An A-shaped mast lifts the tools at the back of a field robot. Each of its two legs needs a foot that holds a hitch pin.

Take the pin's centre as datum, with x to the rear and z up.
- The pin is 22 mm and passes through the foot. It must stay in place when the implement is off.
- The leg is a 50.8 mm square tube that comes down at 43°. It is sawn to lie flat on the foot's inner face, centred at x −60, z +25. Its footprint is 51 mm long by 69 mm high.
- The implement's hook sits on the pin inside the foot, and a lift arm outside it. They leave a lane of 18.7 mm, of which 3 mm each side must stay free.

The pin brings up to 6 kN in any direction. Dust, mud and rain get at it; 40 feet a year.

The lane leaves 12.7 mm, and I use all of it: a flat S355 plate, laser cut and welded to the leg. Pressure under the pin is then 6,000 / (22 × 12.7) = 21 MPa.

The plate reaches from x −93 to +30 and from z −35 to +69. Round the tube's footprint this leaves about 9 mm above, 11 to 19 mm below and 8 mm in front for a fillet weld. Behind the pin there are 30 mm from its centre to the edge.

The 22.2 mm pin hole is reamed after welding, so distortion doesn't tilt the pin.

To hold the pin with the implement off, an M6 hole runs from the rear edge through the middle of the plate into the pin hole. A set screw there bears on the pin. It lies inside the plate's thickness, so nothing sticks out into the lane.

CAD program (build123d, mm):

```python
"""Mast foot, drawn lying flat: x to the rear, y up, z across the plate from its middle. The pin's centre is at x 1050, y 600."""

from math import atan2, cos, degrees, dist, radians, sin, tan
from build123d import *

T13 = 12.7
HOLE22 = 22.2
HITCH_PIN = (1050, 600)
MAST_X = 990
MAST_FOOT_Z = 625


def polar(origin, length, angle, across=0.0):
    """The point that lies length along a line at angle from origin, and across to its left."""
    c, s = cos(radians(angle)), sin(radians(angle))
    return origin[0] + length * c - across * s, origin[1] + length * s + across * c


def heading(a, b):
    return degrees(atan2(b[1] - a[1], b[0] - a[0]))


def outline(*corners):
    """A sketch through corners (x, y), or (x, y, radius) where they are rounded."""
    if sum(a[0] * b[1] - b[0] * a[1] for a, b in zip(corners, corners[1:] + corners[:1])) < 0:
        corners = corners[::-1]
    runs = []
    for before, corner, after in zip(corners[-1:] + corners[:-1], corners, corners[1:] + corners[:1]):
        way = heading(before, corner)
        turn = (heading(corner, after) - way + 180) % 360 - 180
        radius = corner[2] if len(corner) == 3 else 0
        start = polar(corner, -radius * tan(radians(abs(turn) / 2)), way)
        runs.append([polar(start, 2 * radius * sin(radians(abs(turn) * part / 2)), way + turn * part / 2) for part in (0, 0.5, 1)])
    edges = []
    for run, following in zip(runs, runs[1:] + runs[:1]):
        if dist(run[0], run[2]) > 1e-6:
            edges.append(Edge.make_three_point_arc(*run))
        edges.append(Edge.make_line(run[2], following[0]))
    return Sketch([Face(Wire(edges))])


def holes(d, *centres):
    with Locations(*centres):
        Circle(d / 2, mode=Mode.SUBTRACT)


def drill(d, depth, way, *mouths):
    """Holes of the open part that start at mouths and run depth along way."""
    for mouth in mouths:
        add(Solid.make_cylinder(d / 2, depth, Plane(mouth, z_dir=way)), mode=Mode.SUBTRACT)


def plate(thickness):
    """Extrudes the pending sketch to a plate about z = 0."""
    extrude(amount=thickness / 2, both=True)


(x, z), front = HITCH_PIN, MAST_X - 33
with BuildPart() as part:
    with BuildSketch():
        add(outline((front, MAST_FOOT_Z + 44, 8), (front, MAST_FOOT_Z - 44, 8), (x + 30, z - 40, 28), (x + 30, z + 22, 20), (MAST_X + 36, MAST_FOOT_Z + 44, 10)))
        holes(HOLE22, HITCH_PIN)
    plate(T13)
    drill(6, 30, (1, 0, 0), (x, z, 0))  # a set screw keeps the pin in place with the implement off

result = part.part
```
